A robot's hip and ankle each swing sideways between two bearings. One is driven; this part carries the other on the flank of a servo. Datum: the swing axis where it meets the plane of the servo's lug tips; w outward along that axis, y toward the servo's tail, mm.

- Servo lugs: outer faces at x ±16; captive M2 nuts at y 6.5 and 22.5, w −2.5.
- Bearing bush: Ø10 shoulder seated at w 5.5, held by an M3 screw on the axis whose tip reaches w 0.5. The screw is undone in service.
- A frame swings past at w 6.5.
- The servo's own axis runs along x through y 0, w −16. Its Ø22 horn turns there from x 17.2 to 20.5, on one side, and a second frame swings past both sides at x ±20.3.
- Load across the axis, centred at w 8: 40 N, of which 19 N is the whole robot on one foot and 21 N comes from a stalled neighbouring joint.
- Spare M2 fixings at 8 mm pitch are welcome.
- Needed: 20,000 a year.

The swing axis lies 14.5 mm from the middle of the two screw rows, beyond the edge of a plate 25 mm long. I keep that compact channel, 3 mm thick with a flange on each side of the lugs, and let a round lobe of 13 mm carry the axis.

On the lobe a 10 mm boss rises 2.5 mm to the bush's seat at w 5.5, leaving 1 mm to the swinging frame. The 40 N acts 5 mm above the boss's root, a moment of 0.2 N m. That is about 2 MPa in the boss. The 3 mm web under it is weaker: from the web's middle the lever is 6.5 mm, and 0.26 N m on no more than the lobe's 13 mm of width makes about 13 MPa. PC-ABS yields near 50 MPa, so neither needs ribs.

Repeated service would wear a thread cut in plastic. An M3 insert goes in from the servo's side, behind a 1.3 mm floor, so tightening pulls it against the floor and not out. The part is moulded in PC-ABS. The core forms the insert's hole, and slides form the flange holes. Pocketed M2 holes at 8 mm pitch fill the free web. The web has a cable window in its middle, but no slots for cable ties beside the flanges: the servo's middle lugs, at y 14.5, lie flat on the web there, and no tie could pass.

The model, in FreeCAD:

```python
"""Idler plate."""

import math
import FreeCAD as App
import Part
from FreeCAD import Vector

DRAFT = 0.6
GRID = 8  # pitch of the M2 holes
M2_HOLE = 2.2
M2_SEAT = 4.4
M2_POCKET = 4.1
M3_HOLE = 3.2
INSERT_D = 4
SIDES = (-1, 1)
CASE_Z = 16
LUG_REACH = 2.5
LUG_ROWS = [-6.5 - GRID * k for k in range(4)]
HORN_Z = 20.5
BOSS_D = 10
BOSS_FLOOR = 1.3
YOKE_HALF = 39
BUSH_FLANGE = 1
PLATE, PLATE_HALF, PLATE_FLOOR, FLANGE_FLOOR, FLANGE_H = 3, 12.5, 1.6, 1.3, 8.8
PLATE_OUT = CASE_Z + PLATE
LUG_RISE = PLATE + LUG_REACH
PLATE_AT = LUG_ROWS[1]  # the plate is centred on this row of lugs
PAIR_GAP = 35  # from this servo's own axis to the middle of the servo that drives the swing
HIP_Y = PAIR_GAP + HORN_Z - YOKE_HALF
IDLER_BOSS_H = YOKE_HALF - HIP_Y - BUSH_FLANGE - PLATE_OUT


def prism(points, way):
    """Extrudes the closed outline through the points."""
    return Part.Face(Part.makePolygon(points + points[:1])).extrude(way)


def hexagon(across, x, y, start, end):
    radius = across / 2 / math.cos(math.radians(30))
    corners = [math.radians(60 * k) for k in range(6)]
    points = [Vector(x + radius * math.cos(a), y + radius * math.sin(a), start) for a in corners]
    return prism(points, Vector(0, 0, end - start))


def symmetric(*corners):
    """The outline whose right half runs through the corners."""
    return list(corners) + [(-u, v) for u, v in reversed(corners)]


def idler_boss(centre, foot, tip):
    """It points to -Z; its edge is broken to pass the bush in a frame."""
    x, y = centre
    down = Vector(0, 0, -1)
    height = foot - tip - 0.5
    radius = BOSS_D / 2 - height * math.tan(math.radians(1))
    boss = Part.makeCone(BOSS_D / 2, radius, height, Vector(x, y, foot), down)
    return boss.fuse(Part.makeCone(radius, radius - 0.5, 0.5, Vector(x, y, tip + 0.5), down))


def web_holes(places, floor, thick):
    """Kit holes whose pockets take a screw's head or a nut."""
    tools = []
    for x, y in places:
        tools.append(Part.makeCylinder(M2_HOLE / 2, thick, Vector(x, y, 0)))
        tools.append(hexagon(M2_POCKET, x, y, floor, thick + 0.5))
    return tools


def channel(flange, holes):
    """A web with two flanges that straddle a servo's lugs."""
    section = symmetric(
        (CASE_Z, PLATE),
        (CASE_Z + 7 * math.tan(math.radians(DRAFT)), PLATE + 7),
        (PLATE_OUT, PLATE + 7),
        (PLATE_OUT, 2),
        (PLATE_OUT - 2, 0),
    )
    body = prism([Vector(x, -20, z) for x, z in section], Vector(0, 40, 0))
    body = body.common(prism([Vector(-20, y, z) for y, z in flange], Vector(40, 0, 0)))
    for side in SIDES:
        out = Vector(side, 0, 0)
        for y in holes:
            start = CASE_Z - 0.5
            body = body.cut(Part.makeCylinder(M2_HOLE / 2, PLATE_OUT - start, Vector(side * start, y, LUG_RISE), out))
            start = CASE_Z + FLANGE_FLOOR
            body = body.cut(Part.makeCylinder(M2_SEAT / 2, PLATE_OUT - start, Vector(side * start, y, LUG_RISE), out))
    return body


def side_flange():
    return symmetric((PLATE_HALF, 0), (PLATE_HALF, PLATE), (PLATE_HALF - 0.1, 5.6), (9.3, FLANGE_H))


def make_idler_plate():
    """The outer face is z = 0; z runs toward the servo, and y away from its tail.
    The brief's w is 3 - z, and its y is 14.5 - y."""
    axis = (0, -PLATE_AT)
    plate = channel(side_flange(), (-GRID, 0, GRID))
    places = [(u * GRID, v * GRID) for u in SIDES for v in (-1, 0)] + [(0, -GRID)]
    for tool in web_holes(places, PLATE_FLOOR, PLATE):
        plate = plate.cut(tool)
    # the cable window; beside the flanges the servo's middle lugs cover the web
    plate = plate.cut(Part.makeBox(9, 5.6, PLATE, Vector(-4.5, -2.8, 0)))

    radius = (BOSS_D + 3) / 2
    foot = Part.makeCone(radius - PLATE * math.tan(math.radians(1)), radius, PLATE, Vector(*axis, 0))
    plate = plate.fuse(foot).removeSplitter()
    plate = plate.fuse(idler_boss(axis, 0, -IDLER_BOSS_H)).removeSplitter()

    plate = plate.cut(Part.makeCylinder(M3_HOLE / 2, PLATE + IDLER_BOSS_H, Vector(*axis, -IDLER_BOSS_H)))
    floor = BOSS_FLOOR - IDLER_BOSS_H
    plate = plate.cut(Part.makeCylinder(INSERT_D / 2, PLATE - floor, Vector(*axis, floor)))
    return plate.removeSplitter()


result = make_idler_plate()
Part.show(result)
```
